Retains a caged roller row endways on an eccentric input shaft; one sits at each end of the crank.
- Shaft: 30 mm journal, turning at up to 3,000 rpm. Against each end of the crank it has a grinding relief 0.8 mm wide and 29.4 mm across, and the part lies in it.
- Eccentric: 32.4 mm across, 1.1 mm off centre, so on its low side it stands only 0.1 mm above the journal. A 0.3 mm chamfer takes even that off its end face.
- Roller cage: 33.2 mm inside, 39.4 mm outside, centred on the eccentric.
- Next to the part at the front: a ball bearing with an inner ring up to 33.4 mm, and an outer ring from 38.8 mm that turns the other way and must not be touched.
- Next to it at the rear: a 35 mm sleeve.
- Axial room 0.3 mm, in grease, with light thrust from the cage.
- Two per reducer, 2,400 a year.

On its low side the eccentric gives the bearing no shoulder. On its high side the cage's bore lies at a radius of 17.7 mm, outside the inner ring's 16.7 mm and the sleeve's 17.5 mm, so neither holds the cage there, and at the front it would rub on the outer ring. A flat ring between the eccentric and the bearing or sleeve holds the cage. It gives the bearing no shoulder on the low side, as nothing backs it there; the bearing sits square, through the ring, on the other two-thirds or so of the circle. There is 0.3 mm for it, so it is laser-cut from hardened spring steel strip of that thickness. Tumbling takes off the burr, which would otherwise tilt the bearing and scratch the cage.

The 30.3 mm bore slips over the journal and into the relief, where the washer can lie up to 0.45 mm off centre. The outside is a compromise between cage and bearing. At 37.5 mm it stays 0.65 mm a side inside the outer ring when centred, and 0.2 mm at worst. On the eccentric's high side the cage's bore moves out to a radius of 17.7 mm, and the washer, at 18.75 mm, still laps it by 1 mm when centred, and by 0.6 mm at worst.

CAD program (FreeCAD, mm):

```python
"""Thrust washer."""

import FreeCAD as App
import Part
from FreeCAD import Vector

SPACER_T = 0.3
WASHER_D, WASHER_BORE, WASHER_T = 37.5, 30.3, SPACER_T

washer = Part.makeCylinder(WASHER_D / 2, WASHER_T)
bore = Part.makeCylinder(WASHER_BORE / 2, WASHER_T + 2, Vector(0, 0, -1))

result = washer.cut(bore)
Part.show(result)
```
